Staff pull a 1.2 kg power module out of its bay by this part, and a mains cord is held on top of it.

Datum in mm: x from the centreline, y back from the module's face (minus is forward), z up from the underside.
- Fixes to the tray's outer side faces at x ±40.25, which have threaded M3 holes at y 11.5 and 21.5, z 8.5. The screws are M3x4 with thin undercut countersunk heads, 5.6 across and 0.55 high.
- The panel's flanges leave room there from y 5.7 to 26.5, up to z 13.3; ahead of that, only up to z 5.3.
- The panel's foot fills x ±35 from y 0 to 1, and the tray's floor x ±36.8 from y 1, both from z 0. The panel's face, also y 0 to 1, fills x ±39.75 from z 1.3 up.
- The bay is 83 wide; nothing may reach past y -50.
- A moulded cord holder, x -33.6 to 20.4 and y -36.9 to -22, sits on it with four 2.6 pegs at x -21.1 and 7.9, y -34 and -26. The pegs must end flush underneath.
- Loads: 200 N pull, 50 N lean at the front edge.
- 100,000 a year.

The lean decides the material. It puts 25 N x 47 mm on each side, where only a small angle section of about 5.4 mm³ fits beside the panel. That gives 218 MPa in simple bending, too near the 235 MPa yield of mild steel S235 to leave room for twist. The open arms also twist, and I estimate that in S355 they would first yield near 33 N, 17 N short of the lean. I take a high-strength steel with a yield of at least 600 MPa, which lifts first yield to 33 x 600 / 355 = 56 N. It is 1.0 thick, stamped in a progressive die, zinc plated and powder coated, with the zinc left bare on the arms. It needs inside bends of 1.0, where 0.8 would do for S355, and these leave 0.14 to the lower corners of the panel's face.

The shelf reaches 41 forward. Its edges are folded up to about 5 high, and the front folds back into a lip, which stiffens it and gives the hand a rounded edge. Behind the cord holder a window of 55 x 16.5 lets the fingers through.

Behind y -0.2 the middle is cut out to x ±37.1, clear of foot and floor, and the edges run on as two arms. Each rises to an ear 13 high with two countersunk screw holes. The peg holes are 2.8, countersunk to 4.2 underneath, so the pegs can be headed flush.

The model, in OpenSCAD:

```openscad
// Handle.

$fn = 96;

WIDTH = 82.5;
LENGTH = 260;
SHEET = 1;
HALF = WIDTH / 2;
FLOOR_X = 36.8;
CORNER = 1.5;
HANDLE_SCREWS = [for (y = [11.5, 21.5]) [y, 8.5]];
CSK_D = 5.7;
CSK_HOLE = 4.7;
HANDLE_R = 1;  // inside bends of 1 for sheet with a yield of 600 MPa or more
SHELF_Y = -41;
RIM_Z = [4.4, 5];
RIM_R = 2.5;
LIP_W = 74;
LIP_Z = 4.6;
LIP_Y = -37.2;
FINGER = [55, 16.5];
FINGER_AT = [-7, -13.95];
FINGER_R = 1.5;
ARM_X = FLOOR_X + 0.3;  // two arms run on beside the floor
ARM_Y = -0.2;
EAR_Y = [7, 26];
EAR_Z = 13;
EAR_R = 1.2;
RETAINER_X = -6.6;
PEG_X = 14.5;
PEG_YS = [-34, -26];
PEG_HOLE = 2.8;
PEG_HEAD = 4.2;

bend = SHEET + HANDLE_R;
front = SHELF_Y + bend;
depth = EAR_Y[1] - front;
eps = 0.01;

function peg_places() = [for (side = [-1, 1], y = PEG_YS) [side * PEG_X, y]];

// In y and z: a raised edge of the handle with its ear, as corners and their radii.
function rim_outline() = [
    [[front, 0], 0],
    [[front, RIM_Z[0]], RIM_R],
    [[0, RIM_Z[1]], 0],
    [[EAR_Y[0], RIM_Z[1]], EAR_R],
    [[EAR_Y[0], EAR_Z], EAR_R],
    [[EAR_Y[1], EAR_Z], EAR_R],
    [[EAR_Y[1], 0], 0]
];

// Points of the arc that rounds corner p between its neighbours a and b.
function arc(a, p, b, r) =
    r == 0 ? [p] :
    let (
        u = (a - p) / norm(a - p),
        v = (b - p) / norm(b - p),
        half = acos(u * v) / 2,
        centre = p + (u + v) / norm(u + v) * r / sin(half),
        first = p + u * r / tan(half) - centre,
        last = p + v * r / tan(half) - centre,
        start = atan2(first[1], first[0]),
        sweep = 180 - 2 * half,
        turn = sign(cross(first, last)) * sweep,
        steps = ceil($fn * sweep / 360)
    )
    [for (i = [0:steps])
        let (t = start + turn * i / steps)
        centre + r * [cos(t), sin(t)]];

// Polygon from a list of [corner, radius].
module outline(corners) {
    n = len(corners);
    polygon([
        for (i = [0:n - 1])
            each arc(corners[(i + n - 1) % n][0], corners[i][0],
                     corners[(i + 1) % n][0], corners[i][1])
    ]);
}

// Extrudes a profile in y and z along x, centred.
module along_x(width) {
    translate([-width / 2, 0, 0])
        rotate([90, 0, 90])
            linear_extrude(width)
                children();
}

// shelf, with its sides folded up
module shelf() {
    inside = HALF - SHEET;
    translate([0, front + depth, 0])
        rotate([90, 0, 0])
            linear_extrude(depth)
                difference() {
                    outline([
                        [[-HALF, 0], bend],
                        [[HALF, 0], bend],
                        [[HALF, EAR_Z], 0],
                        [[-HALF, EAR_Z], 0]
                    ]);
                    outline([
                        [[-inside, SHEET], HANDLE_R],
                        [[inside, SHEET], HANDLE_R],
                        [[inside, EAR_Z + SHEET], 0],
                        [[-inside, EAR_Z + SHEET], 0]
                    ]);
                }
}

module rim() {
    along_x(WIDTH) outline(rim_outline());
}

// front lip
module lip() {
    along_x(LIP_W)
        difference() {
            outline([
                [[SHELF_Y, 0], bend],
                [[LIP_Y, 0], 0],
                [[LIP_Y, LIP_Z], 0],
                [[SHELF_Y, LIP_Z], bend]
            ]);
            outline([
                [[SHELF_Y + SHEET, SHEET], HANDLE_R],
                [[LIP_Y + SHEET, SHEET], 0],
                [[LIP_Y + SHEET, LIP_Z - SHEET], 0],
                [[SHELF_Y + SHEET, LIP_Z - SHEET], HANDLE_R]
            ]);
        }
}

// Opening through the floor, centred on the origin.
module opening(size, r) {
    translate([0, 0, -eps])
        linear_extrude(SHEET + 2 * eps)
            offset(r = r) offset(delta = -r)
                square(size, center = true);
}

// Countersunk hole through the sheet, with its head at z = 0 and running up.
module csk_hole(d, csk_d) {
    rotate_extrude()
        polygon([
            [0, -eps],
            [csk_d / 2 + eps, -eps],
            [d / 2, (csk_d - d) / 2],
            [d / 2, SHEET + eps],
            [0, SHEET + eps]
        ]);
}

difference() {
    union() {
        intersection() {
            shelf();
            rim();
        }
        lip();
    }

    // floor opening
    translate([0, (ARM_Y + LENGTH) / 2, 0])
        opening([2 * ARM_X, LENGTH - ARM_Y], CORNER);

    // finger opening
    translate(FINGER_AT)
        opening(FINGER, FINGER_R);

    for (side = [-1, 1], p = HANDLE_SCREWS)
        translate([side * HALF, p[0], p[1]])
            rotate([0, -side * 90, 0])
                csk_hole(CSK_HOLE, CSK_D);

    // the pegs' heads sit in the underside
    for (p = peg_places())
        translate([RETAINER_X + p[0], p[1], 0])
            csk_hole(PEG_HOLE, PEG_HEAD);
}
```
